- Upper half of a robot's tool end, between the last joint and the tool flange. It roofs a circuit board and lets its status light out all round.
- Datum: the joint's face; depths run toward the tool.
- Joint: Ø18 pilot 2.5 high, Ø3 dowel at radius 15, eight M3 screws that cross the face on Ø54, lean out 40° and reach 5 mm deep. The joint's housing has a nick in its rim, which stands over 0° when the joint is at zero.
- Tool flange at 18 mm: Ø80, with a Ø74 recess, four M4 threads on Ø65 at 45° and a Ø3 dowel at 59°.
- Light ring: bore 74.2, outside 80, lying between 12 and 16.5 mm.
- Board: Ø54 and about 9 mm high with its parts, on the tool flange; four arms, 22 wide, reach Ø69 at 0°, 90°, 180° and 270°. Its wires go up the middle.
- 250 N sideways, 190 mm below the datum and 164 mm off the joint's axis, square to that arm. 600 a year.

This is a shallow cup, turned from 6061 and anodised. The roof is 8 mm thick, because the leaning M3 threads with their core holes reach nearly 7 mm into it. A Ø14 hole passes the wires.

Below the roof a Ø56 room takes the board. The outside steps from Ø80 to a Ø74 spigot at 12 mm. The spigot centres the tool flange, and the light ring sits round it, shut in between the two halves.

Two milled cuts, 24 mm wide and square to each other, open four windows in the spigot. The board's arms reach into them and shine straight into the ring. The four pillars left between carry the load to the tool flange.

The M4 screws pass down through those pillars, with their heads sunk 4.5 mm into the joint's face, so none shows outside. The shove adds 4 × 43 N m / (4 × 0.065 m) = 0.7 kN to a screw, against 3.9 kN of preload. It also twists the part with 250 N × 0.164 m = 41 N m. Friction on the tool flange holds 4 × 3.9 kN × 0.15 × 0.0325 m = 76 N m.

The rim of the joint's face has a half-round nick at 0°, Ø2 and 4 mm deep. It meets the one in the joint's housing when the joint is at zero. Without it the joint couldn't be set to zero by its marks.

CAD program (FreeCAD, mm):

```python
"""Tool body. The joint's face lies at z = -54, and the tool is toward -z."""

import math
import FreeCAD as App
import Part
from FreeCAD import Vector

PILOT_PLAY = 0.03
LEAD_IN = 0.5
PILOT_DEPTH = 3
REAM_STOCK = 0.2
REAM_RUN_OUT = 0.6
PITCH = 0.5  # M3
CLEAR = 4.5  # M4
COUNTERBORE = 7.8  # M4
CORNERS = (45, 135, 225, 315)
ZERO_MARK = (2, 4)
PORT_SLANT = 40
PORT_DIVISIONS = 8

# The small joint. Its frame: z along the axis toward the cap, x toward the side port, zero where they cross.
SEAM = 54
PILOT_D = 18
PORT_PCD, PORT_M, PORT_L, PORT_GRIP = 54, 3, 12, 6
DOWEL = (3, 6, 15)

TOOL_D = 80
LIGHT_Z = -66
TOOL_SPIGOT, TOOL_ROOM, TOOL_ROOF_Z, TOOL_SEAT_Z, TOOL_WINDOW, TOOL_PCD = 74, 56, -62, -72, 24, 65
TOOL_PIN_ANGLE = 59
TOOL_HOLE = 14

UP, DOWN = Vector(0, 0, 1), Vector(0, 0, -1)


def polar(r, angle, z):
    return Vector(r * math.cos(math.radians(angle)), r * math.sin(math.radians(angle)), z)


def chamfered(corners):
    """The points of a closed outline; a third number at a corner is its chamfer."""
    points = []
    for k, corner in enumerate(corners):
        if len(corner) == 2:
            points.append(tuple(corner))
            continue
        for other in (corners[k - 1], corners[(k + 1) % len(corners)]):
            share = corner[2] / math.dist(corner[:2], other[:2])
            points.append(tuple(a + (b - a) * share for a, b in zip(corner[:2], other[:2])))
    return points


def section(corners):
    """Half a section (r, z) in the XZ plane, to be revolved."""
    points = [Vector(r, 0, z) for r, z in chamfered(corners)]
    return Part.Face(Part.makePolygon(points + points[:1]))


def hole(spot, d, depth, direction=DOWN):
    return Part.makeCylinder(d / 2, depth, spot, direction)


def reamed(spot, d, depth, direction=DOWN):
    core = hole(spot, d - REAM_STOCK, depth + REAM_RUN_OUT, direction)
    return hole(spot, d, depth, direction).fuse(core)


def tapped(spot, d, depth, direction=DOWN):
    # the core hole runs two pitches past the thread
    core = hole(spot, d - PITCH, depth + 2 * PITCH, direction)
    return hole(spot, d, depth, direction).fuse(core)


def port_threads():
    """What any piece offers to a joint's output flange, beside pilot bore and dowel hole."""
    start, end = PORT_M / 2, PORT_GRIP - PORT_L - 1.6 * PITCH
    slant = math.radians(PORT_SLANT)
    threads = []
    for k in range(PORT_DIVISIONS):
        angle = (k + 0.5) * 360 / PORT_DIVISIONS
        axis = polar(math.sin(slant), angle, math.cos(slant))
        spot = polar(PORT_PCD / 2, angle, -SEAM) + axis * start
        threads.append(tapped(spot, PORT_M, start - end, axis * -1))
    return threads


def pilot_bore():
    r = PILOT_D / 2
    return [Part.makeCylinder(r, PILOT_DEPTH, Vector(0, 0, -SEAM - PILOT_DEPTH)),
            Part.makeCone(r, r + LEAD_IN, LEAD_IN, Vector(0, 0, -SEAM - LEAD_IN))]


def tool_body_outline():
    spigot = (TOOL_SPIGOT - PILOT_PLAY) / 2
    return [(TOOL_HOLE / 2, -SEAM), (TOOL_D / 2, -SEAM, 0.3), (TOOL_D / 2, LIGHT_Z, 0.3), (spigot, LIGHT_Z), (spigot, TOOL_SEAT_Z, LEAD_IN),
            (TOOL_ROOM / 2, TOOL_SEAT_Z, LEAD_IN), (TOOL_ROOM / 2, TOOL_ROOF_Z), (TOOL_HOLE / 2, TOOL_ROOF_Z, LEAD_IN)]


part = section(tool_body_outline()).revolve(Vector(0, 0, 0), UP, 360)
part = part.cut(pilot_bore())

# four windows let the board's light out
length, height = TOOL_D + 2, LIGHT_Z - TOOL_SEAT_Z
part = part.cut([
    Part.makeBox(length, TOOL_WINDOW, height, Vector(-length / 2, -TOOL_WINDOW / 2, TOOL_SEAT_Z)),
    Part.makeBox(TOOL_WINDOW, length, height, Vector(-TOOL_WINDOW / 2, -length / 2, TOOL_SEAT_Z))])

screws = [polar(TOOL_PCD / 2, a, -SEAM) for a in CORNERS]
pin, pin_length, pin_r = DOWEL
holes = [hole(spot, CLEAR, -SEAM - TOOL_SEAT_Z) for spot in screws]
holes += [hole(spot, COUNTERBORE, 4.5) for spot in screws]  # screw heads
holes.append(reamed(polar(TOOL_PCD / 2, TOOL_PIN_ANGLE, TOOL_SEAT_Z), 3, 3.5, UP))  # dowel
holes.append(hole(Vector(TOOL_D / 2, 0, -SEAM), *ZERO_MARK))
holes.append(reamed(Vector(-pin_r, 0, -SEAM), pin, pin_length / 2))  # port dowel
holes += port_threads()

result = part.cut(holes).removeSplitter()
Part.show(result)
```
